- Leads outside air from a grille into the spinning wheel of a fan, with little leaking back round the wheel's mouth.
- Datum: the fan axis, on the inner face of the 0.8 mm rear panel that carries the ring.
- Panel: four 3.3 mm holes on a 208 mm circle, at 45°. The grille's squares fill a rough disc 182 mm across its rows, and their corners reach 97.5 mm from the axis.
- Wheel: 225 mm across, with a round mouth of 157 mm bore. The mouth's front edge is 18 mm from the panel. It turns at 2,400 rpm and must never touch.
- The panel is taken off for service and can sit 0.5 mm off in any direction.
- Air: about 730 m³/h, with rain and dust, -40 to 55 °C.
- Quantity: 4,000 a year.

The ring has to reach into a turning wheel from a panel that never returns to quite the same place. It is 20 mm high, so it enters the wheel's mouth by 2 mm. Its throat is 150 mm inside and 151.2 mm outside, which leaves (157 - 151.2) / 2 = 2.9 mm all round. The panel's 0.5 mm of play uses about a sixth of that.

Air that turns a sharp edge breaks away and narrows the stream. The lip is therefore rounded to 17.6 mm on the air side and opens from 150 to 185 mm, about the width of the grille. A short straight collar follows.

Folding can't make this round lip, so the ring is blanked and flanged in its own tool. It carries no load but itself, and 0.6 mm galvanised steel is enough. The flat rim runs out to 222 mm, which leaves (222 - 208 - 3.3) / 2 = 5.35 mm of metal outside the rivet holes.

The part in CadQuery (millimetres):

```python
"""Outer inlet ring."""

import cadquery as cq

T_DRAWN = 0.6
RIVET_HOLE = 3.3
OUTER_THROAT, OUTER_FLARE, OUTER_RING_H, OUTER_RING_D, OUTER_RING_PCD = 150, 17, 20, 222, 208


def inlet_ring(throat, flare, height, outer, t):
    r = throat / 2
    return (
        cq.Workplane("XZ")
        .moveTo(r + t + flare, 0)
        .lineTo(outer / 2, 0)
        .lineTo(outer / 2, t)
        .lineTo(r + t + flare, t)
        .tangentArcPoint((-flare, flare))
        .lineTo(r + t, height)
        .lineTo(r, height)
        .lineTo(r, flare + t)
        .tangentArcPoint((flare + t, -(flare + t)))
        .close()
        .revolve(360, (0, 0), (0, 1))
    )


bell = inlet_ring(OUTER_THROAT, OUTER_FLARE, OUTER_RING_H, OUTER_RING_D, T_DRAWN)
bell = (
    bell.copyWorkplane(cq.Workplane("XY", origin=(0, 0, T_DRAWN)))
    .polarArray(OUTER_RING_PCD / 2, 45, 360, 4)
    .hole(RIVET_HOLE)
)

result = bell
```
